- Closes the open top of a helicopter's hollow rotor shaft.
- The shaft is steel, 55 mm outside with a 40 mm bore, and its outer edge has a 2 mm chamfer. Its end face is the datum.
- Two 5.5 mm holes go through the shaft's wall, opposite each other, 7 mm below the datum. M5 x 16 button-head screws come in through them.
- Inside, the bore is free for 75 mm down. Above, there is room for 30 mm.
- It turns with the shaft at 650 rpm and carries nothing but itself.
- Rain, sun and vibration; it must come off for service.
- 50 a year.

Nothing loads this cap, so it should be light, run true and stay put. I turn it from 6061 bar in one piece; being round, it needs no balancing.

A 39.9 mm spigot, 14 mm long, centres it in the 40 mm bore. A 55 mm flange covers the shaft's end face and finishes flush with the outside; the shaft's chamfer leaves a small groove under its rim. On top is a 36 mm step, which brings the height above the shaft to 15 mm.

The screws pass 7.5 mm of shaft wall, so 8.5 mm of each is left for the cap. Two radial M5 holes, tapped 11 mm deep at mid-spigot, take that with room to spare. Because the screws go in from the side, the cap can't lift while they are in, and it lifts off once they are out. Vibration could still work the screws loose, so they go in with medium-strength threadlocker, fresh each time; it lets go to a hand key.

The part in build123d (millimetres):

```python
"""Mast cap."""

from build123d import *

INNER_D = 55
INNER_Z = (510, 1985)
MAST_TOP_Z = 2000
MAST_CAP = [(0, -14), (39.9, -14, 1), (39.9, 0), (INNER_D, 0, 0.4), (INNER_D, 7, 1), (36, 7), (36, MAST_TOP_Z - INNER_Z[1], 2), (0, MAST_TOP_Z - INNER_Z[1])]
CAP_SCREW_DZ = -7
PITCH = {3: 0.5, 4: 0.7, 5: 0.8, 6: 1, 8: 1.25, 10: 1.5, 12: 1.75, 14: 2, 16: 2}


def facing(point, way, across=None):
    """A place at the point whose z runs this way."""
    return Plane(point, x_dir=across, z_dir=way).location


def half_section(points):
    """The half section of a turned piece from (diameter, z); a third number chamfers that corner."""
    plain, corners = [Vector(p[0] / 2, 0, p[1]) for p in points], []
    for k, (p, here) in enumerate(zip(points, plain)):
        corners += [here + (plain[(k + s) % len(plain)] - here).normalized() * p[2] for s in (-1, 1)] if len(p) > 2 else [here]
    return Face(Wire.make_polygon(corners))


def tapped(places, size, depth):
    """Blind tapped holes, drilled three pitches deeper."""
    core, floor = round(size - PITCH[size], 1), -depth - 3 * PITCH[size]
    tool = Solid.revolve(half_section([(0, 0), (size, 0), (size, -depth), (core, -depth), (core, floor), (0, floor - 0.3 * core)]), 360, Axis.Z)
    with Locations(*places):
        add(tool, mode=Mode.SUBTRACT)


def across_shaft(d, z, way):
    """The two places where a diameter along this way leaves a shaft."""
    return [facing(Vector(way) * (s * d / 2) + Vector(0, 0, z), Vector(way) * s) for s in (1, -1)]


with BuildPart() as part:
    revolve(half_section(MAST_CAP), Axis.Z)
    tapped(across_shaft(MAST_CAP[1][0], CAP_SCREW_DZ, (1, 0, 0)), 5, 11)

result = part.part
```
